Installers push this part over the back of a solar plug to seal the cable joint, ease the cable's bending and give gloved fingers a hold. Measured from its mouth, which butts against the plug's 13 mm collar, it surrounds a neck of 8.6 mm to 3.3, a barb of 10.4 from 3.6 to 5.0, a slope down to 9.0 at 6.2, a spigot of that size to 10.8, and a 5 mm crimped barrel to 19. A cable with a 6.9 mm jacket leaves at the far end, where a metal ring, 12 mm inside and 4.8 wide, is crimped 1 mm smaller in diameter. In the bag, the same opening holds the plug's 26 mm long, 8 mm nose, with a 10.1 mm seal 4.6 deep. Limits are 16 mm across and 45 long, at -40 to +85 °C in sun and rain; make 300,000 a year.

A single soft moulding can seal, hold and flex, so I use a weatherproof TPE.

The bore is 0.8 mm smaller than the spigot and 0.5 mm smaller than barb and neck, so it seals by stretch. The groove's steep edge holds behind the barb, with an estimated 60 to 75 N, to be tested.

The packed nose sets the length: its bore runs 26.5 mm deep, and the cable seal can only start after that. Three lips of 6.2 mm then close on the 6.9 mm jacket, and the hood ends at 37 mm. The ring's 12 mm seat lies over the first two lips. A soft bead 0.3 mm high keeps the ring on until it is crimped.

Outside, the body is about 13.6 mm across, with three rings all round, 14.1 mm over their crests, and five short ribs on each of two sides for grip. Two core pins form the bore. The undercuts are rounded, so the soft part strips off them.

The model, in FreeCAD:

```python
"""Grip hood."""

import math

import FreeCAD as App
import Part
from FreeCAD import Vector

COLLAR_BACK = 19
SPIGOT_Z = 8.2
SPIGOT_CONE = 0.3
SPIGOT_DRAFT = 0.1
BARB_FOOT, BARB_CREST, BARB_LAND = 12.8, 14, 1.4
NECK_Z = 15.7  # the barb's steep back holds the hood
HOOD_MOUTH_D, HOOD_BACK_D, HOOD_L, HOOD_EDGE, HOOD_TAPER = 13.7, 13.5, 37, 0.3, 2.5
TAIL_D, TAIL_EDGE = 11.7, 0.5
HOOD_D = (HOOD_MOUTH_D + HOOD_BACK_D) / 2
HOOPS, HOOP_Z, HOOP_PITCH, HOOP_W, HOOP_H = 3, 11.7, 2, 1.1, 0.25
GRIPS, GRIP_Z, GRIP_PITCH, GRIP_ARC, GRIP_W, GRIP_H = 5, 18.8, 1.5, 80, 0.8, 0.2
BEAD_W, BEAD_H = 1.2, 0.3  # keeps the ring on until it is crimped
HOOD_SPIGOT_D, HOOD_GROOVE_D, HOOD_NECK_D, HOOD_LEAD = 8.2, 9.9, 8.1, 0.8  # stretched over spigot, barb and neck
BORE_D, BORE_END_D, BORE_END, BORE_CONE = 8, 7.7, 26.5, 1  # grips the parked nose
TAIL_BORE_D, LIPS, LIP_Z, LIP_PITCH, LIP_W, LIP_H = 7, 3, 32, 2.8, 1.6, 0.4  # seal on a 6.9 solar cable
RING_D, RING_WALL, RING_W, RING_Z = 13, 0.5, 4.8, 28.8
SEAT_D = RING_D - 2 * RING_WALL

ORIGIN, AXIS = Vector(0, 0, 0), Vector(0, 0, 1)


def row(middle, pitch, count):
    return [middle + pitch * (i - (count - 1) / 2) for i in range(count)]


def beads(d, places, width, height, arc=360):
    """Round ribs on the diameter d, sunk as deep as they stand high; a negative height points into a bore."""
    ribs = []
    for z in places:
        low = Vector(d / 2 - height, 0, z - width / 2)
        high = Vector(d / 2 - height, 0, z + width / 2)
        crest = Part.Arc(low, Vector(d / 2 + height, 0, z), high).toShape()
        back = Part.LineSegment(high, low).toShape()
        ribs.append(Part.Face(Part.Wire([crest, back])).revolve(ORIGIN, AXIS, arc))
    return ribs


def rounded_section(corners):
    """Face in the XZ plane through corners given as (radius, z, fillet); fillet 0 leaves a corner sharp."""
    points = [Vector(r, 0, z) for r, z, _ in corners]
    bends = []
    for i, (_, _, fillet) in enumerate(corners):
        p = points[i]
        before = (points[i - 1] - p).normalize()
        after = (points[(i + 1) % len(points)] - p).normalize()
        half = before.getAngle(after) / 2
        reach = fillet / math.tan(half)
        middle = p + (before + after).normalize() * (fillet / math.sin(half) - fillet)
        bends.append((p + before * reach, middle, p + after * reach))

    edges = []
    for i, (start, middle, end) in enumerate(bends):
        edges.append(Part.LineSegment(bends[i - 1][2], start).toShape())
        if corners[i][2]:
            edges.append(Part.Arc(start, middle, end).toShape())
    return Part.Face(Part.Wire(edges))


def spigot_outline(spigot, barb, neck):
    """The barbed spigot, or the hood's bore for it, as (radius, z) from its end to the collar."""
    steps = [(spigot - SPIGOT_DRAFT, SPIGOT_Z + SPIGOT_CONE), (spigot, BARB_FOOT), (barb, BARB_CREST),
             (barb, BARB_CREST + BARB_LAND), (neck, NECK_Z), (neck, COLLAR_BACK)]
    return [(d / 2, z) for d, z in steps]


outer, seat, tail = HOOD_MOUTH_D / 2, SEAT_D / 2, TAIL_BORE_D / 2
socket = [(r, COLLAR_BACK - z) for r, z in spigot_outline(HOOD_SPIGOT_D, HOOD_GROOVE_D, HOOD_NECK_D)]
section = rounded_section([
    (outer, 0, HOOD_EDGE),
    (HOOD_BACK_D / 2, RING_Z - HOOD_TAPER, 0),
    (RING_D / 2, RING_Z, 0),
    (seat, RING_Z, 0),
    (seat, RING_Z + RING_W + BEAD_W / 2, 0),
    (TAIL_D / 2, HOOD_L, TAIL_EDGE),
    (tail, HOOD_L, TAIL_EDGE),
    (tail, BORE_END + BORE_CONE, 0),
    (BORE_END_D / 2, BORE_END, 0),
    (BORE_D / 2, COLLAR_BACK - SPIGOT_Z + SPIGOT_CONE, 0),
    *[(r, z, HOOD_EDGE) for r, z in socket[:-1]],
    (*socket[-1], HOOD_LEAD),
])
hood = section.revolve(ORIGIN, AXIS, 360)

ribs = beads(HOOD_D, row(HOOP_Z, HOOP_PITCH, HOOPS), HOOP_W, HOOP_H)
ribs += beads(SEAT_D, [RING_Z + RING_W + BEAD_W / 2], BEAD_W, BEAD_H)
ribs += beads(TAIL_BORE_D, row(LIP_Z, LIP_PITCH, LIPS), LIP_W, -LIP_H)
for side in (0, 180):  # grip ribs
    for rib in beads(HOOD_D, row(GRIP_Z, GRIP_PITCH, GRIPS), GRIP_W, GRIP_H, GRIP_ARC):
        ribs.append(rib.rotated(ORIGIN, AXIS, side - GRIP_ARC / 2))

result = hood.multiFuse(ribs).removeSplitter()
Part.show(result)
```
